- Connects an air cylinder's piston rod to the moving guide of a carton taping machine.
- Datum: on the flat side face of the guide's steel finger, midway between its bolt columns, level with the rod.
- Finger: four M8 bolts normal to the face, 11 mm either side of the datum, at 14 mm below and 32 mm above it.
- Rod: parallel to the face and 41.25 mm out from it. Its M10 x 1.25 end thread is 22 mm long and takes a 5 mm thin nut on each side of the lug, so that the guide's position can be set.
- The lug's face towards the cylinder lies 38 mm from the datum, along the rod. To someone looking at the finger's face, the cylinder is on the right.
- Load: 480 N, pushing or pulling, several hundred times an hour.
- 200 a year.

The rod runs beside the finger, so its force always bends whatever joins them: 480 x 41.25 = 19.8 N m. A simple angle in 4.76 mm S235, laser-cut and folded once, carries that. It is 70 mm high. Across a pair of 9 mm bolt holes a section modulus of 196 mm3 remains, which gives 101 MPa, still modest for a load that reverses all day.

One leg is 60 mm long and lies on the finger under all four M8 bolts. The other stands out 53 mm and has an 11 mm hole for the rod. The clearance lets the rod find its own line before the nuts are tightened. Two thin nuts and the sheet take up 14.8 mm of the 22 mm thread, and the remaining 7 mm is there for setting. The part is zinc plated.

CAD program (CadQuery, mm):

```python
"""Rod lug. Origin: on the finger's face, level with the piston rod."""

import cadquery as cq

SIDES = (-1, 1)
PLATE = 4.76
THICK = 6.35
BEND_R = 5.5
CLEAR = {8: 9, 10: 11}
CENTRE_X = 361
SLIDER = (50.8, 101.6, 101.6)
SLIDER_Y = 260
FINGER_SCREW_Y = 11
FINGER_SCREW_ZS = (526, 572)
FINGER_WIDE = (514, 630)
PUSHER_X = 434
PUSHER_Z = 540
LUG_Y = -222

FINGER_SCREWS = [(s * FINGER_SCREW_Y, z) for s in SIDES for z in FINGER_SCREW_ZS]

front, reach = LUG_Y + SLIDER_Y, PUSHER_X - CENTRE_X - SLIDER[0] / 2 - THICK
end_x, end_y = reach + 12, -FINGER_SCREW_Y - 11
z0, z1 = FINGER_WIDE[0] - PUSHER_Z, FINGER_SCREW_ZS[1] + 12 - PUSHER_Z
mid_z = (z0 + z1) / 2

lug = (
    cq.Workplane("XY", origin=(0, 0, z0))
    .polyline([
        (end_x, front),
        (0, front),
        (0, end_y),
        (PLATE, end_y),
        (PLATE, front - PLATE),
        (end_x, front - PLATE),
    ])
    .close()
    .extrude(z1 - z0)
    .edges("|Z")
    .edges(cq.selectors.NearestToPointSelector((0, front, mid_z)))
    .fillet(BEND_R + PLATE)
    .edges("|Z")
    .edges(cq.selectors.NearestToPointSelector((PLATE, front - PLATE, mid_z)))
    .fillet(BEND_R)
)

finger_holes = (
    cq.Workplane("YZ")
    .pushPoints([(y, z - PUSHER_Z) for y, z in FINGER_SCREWS])
    .circle(CLEAR[8] / 2)
    .extrude(PLATE)
)
rod_hole = cq.Workplane("XZ", origin=(reach, front, 0)).circle(CLEAR[10] / 2).extrude(PLATE)

result = lug.cut(finger_holes).cut(rod_hole)
```
